On top of the mower's flail head are inspection openings, closed by a removable panel. Its base is a flat frame of 1.5 mm sheet, 152 × 1090 mm, with a window of 92 × 1020 mm in the middle. Your piece is welded on top of that frame and closes the window.

Measured from the frame's centre, eight M6 cap screws stand 66 mm to the front and rear, at 178 and 534 mm to each side. Their heads are 10 mm across and need a hex key from above, so keep your piece within 116 mm front to back. Flails run below at 54 m/s and can throw stones up against it. Rain and wet cuttings lie on top. One per machine, 300 a year.

A flat strip of thin sheet more than a metre long would drum and bow, so the closure is a shallow tray turned upside down. It is 112 × 1040 mm outside and 20 mm high, cut from 1.5 mm mild steel, the frame's own thickness, which makes the weld easy.

All four sides are folded down and stand on the frame, overlapping the window by 10 mm all round. The long sides stiffen the top. At 56 mm from the middle they leave 5 mm to the screw heads.

Each fold stops 4.5 mm short of the corner, so the folds don't run into each other on the brake. If the sides stopped there too, every corner would be open, 4.2 mm wide over the full 20 mm of height, and the flails could throw grit out through it. So below the folds the sides run on, over 15.5 mm of height, until only 0.7 mm is left between them. Before the tray goes on the frame, all four corners are welded shut from top to foot, against a copper bar held inside. The weld also fills the hole at the ends of the folds, 4.2 mm wide and 4.5 mm high. The tray is welded to the frame and powder-coated with it.

Whether 1.5 mm stops a stone at 54 m/s has still to be tested; a dented panel comes off with eight screws.

The model, in CadQuery:

```python
"""Panel tray."""

import cadquery as cq

T15 = 1.52
BEND_R = {T15: 2}
PANEL_TRAY = (112, 1040, 20)


def bent(width, length, height, t):
    """Channel of bent sheet, open below and running along Y."""
    inside = (
        cq.Workplane("XY")
        .box(width - 2 * t, length, height - t, centered=(True, True, False))
        .edges("|Y and >Z")
        .fillet(BEND_R[t])
    )
    return (
        cq.Workplane("XY")
        .box(width, length, height, centered=(True, True, False))
        .edges("|Y and >Z")
        .fillet(BEND_R[t] + t)
        .cut(inside)
    )


(w, l, h), corner = PANEL_TRAY, BEND_R[T15] + T15
foot, end = h - corner - 1, T15 + 0.5  # height of the sides below the folds, and how far from the corner they end there

tray = bent(w, l - 2 * (corner + 1), h, T15)
tray = tray.union(bent(l, w - 2 * (corner + 1), h, T15).rotate((0, 0, 0), (0, 0, 1), 90))

# Below the folds the sides run on almost to the corners, which are then welded shut from top to foot
long_sides = (
    cq.Workplane("XY")
    .pushPoints([((w - T15) / 2, 0), ((T15 - w) / 2, 0)])
    .box(T15, l - 2 * end, foot, centered=(True, True, False))
)
short_sides = (
    cq.Workplane("XY")
    .pushPoints([(0, (l - T15) / 2), (0, (T15 - l) / 2)])
    .box(w - 2 * end, T15, foot, centered=(True, True, False))
)

result = tray.union(long_sides).union(short_sides)
```
